Inside a square steel tube with 11 mm clear width, a shoe slides to and fro and passes force between a link and a spring. One design has to serve two arm sections, which use different springs.

- Link: 1.5 mm thick with a 9.8 mm round eye, held by a plain 5 x 10 mm pin. It leaves at up to 39 degrees from the tube's axis.
- Section A: a compression spring, 10.2 mm outside and 6.6 inside, pushes on the shoe's back with up to 165 N.
- Section B: an extension spring hooks on with an eye of 1.7 mm wire and pulls with up to 113 N.
- The pin must not work out.
- Slow movement by hand, no maintenance.
- 40,000 a year.

One moulding takes both springs if its back is flat and carries a lug. The compression spring sits on the back, round the lug. A lug section of 6 x 3 mm would measure 6.7 mm across its corners, and the spring is 6.6 inside. The lug is therefore 5.5 mm wide, which gives 6.3 across the corners. The extension spring hooks into a 2.5 mm hole in the lug, where 113 N on (5.5 - 2.5) x 3 mm gives 12.6 MPa.

I use PA6-GF30, which slides on painted steel and is strong enough. The body is 10.5 mm square, with 0.25 mm of play on each side, and 13.5 mm long to resist tipping under the slanted link.

The front is a fork with a 2.6 mm slot for the link's eye. With its full round root, the lug would stand 0.6 mm into this slot and leave the eye 0.1 mm. The pin's play, 0.05 mm in the shoe and 0.1 in the link's 5.2 mm hole, would use that up, and the eye would rub on the root. The root is therefore cut off behind the slot, which leaves the eye 0.7 mm. The pin's hole is 5.1 mm and runs right across. The pin is shorter than the shoe is wide, so once inside the tube it can't get out. It bears on 10 - 2.6 = 7.4 mm of plastic. Even if the 165 N came at the full 39 degrees, the link would press with 165 / cos 39 = 212 N: 212 / (5 x 7.4) = 5.7 MPa.

The mould parts through the middle, with 0.6 degrees of draft each way.

The model, in CadQuery:

```python
"""Spring shoe. Slides in the spring tube: the link is pinned in its fork, and a spring sits on its back or hooks into its lug."""

import math

import cadquery as cq

LINK_EYE = 9.8
SHOE = 10.5
SHOE_NOSE = 5.5
SHOE_BACK = 8
SHOE_EYE = 11.5
SHOE_HOLE = 5.1
LUG_W = 5.5  # 6.3 across the corners, for a spring of 6.6 inside
TAPER = 0.6

block = (
    cq.Sketch()
    .push([((SHOE_BACK - SHOE_NOSE) / 2, 0)])
    .rect(SHOE_BACK + SHOE_NOSE, SHOE)
    .reset()
    .vertices()
    .fillet(0.8)
    .reset()
)
fork = block.copy().rect(LINK_EYE + 1.4, 2.6, mode="s")

# The fork slot widens with the taper: round corners above, sharp corners below
upper = cq.Workplane("XY").placeSketch(fork).extrude(SHOE / 2, taper=TAPER)
widening = SHOE * math.tan(math.radians(TAPER))
slot = (
    cq.Workplane("XY")
    .rect(LINK_EYE + 1.4, 2.6)
    .workplane(offset=-SHOE / 2)
    .rect(LINK_EYE + 1.4 + widening, 2.6 + widening)
    .loft(ruled=True)
)
lower = (
    cq.Workplane("XY")
    .placeSketch(block)
    .extrude(-SHOE / 2, taper=TAPER)
    .cut(slot)
)

lug = (
    cq.Workplane("XY")
    .moveTo(SHOE_BACK + 2.5, 0)
    .slot2D(11, LUG_W)
    .moveTo(SHOE_EYE, 0)
    .circle(1.25)
    .extrude(1.5, both=True)
    # The root ends behind the fork slot, clear of the link's eye
    .cut(cq.Workplane("XY").box(LINK_EYE + 2, SHOE, SHOE))
)
pin_hole = cq.Workplane("XZ").circle(SHOE_HOLE / 2).extrude(SHOE / 2, both=True)

result = upper.union(lower).union(lug).cut(pin_hole)
```
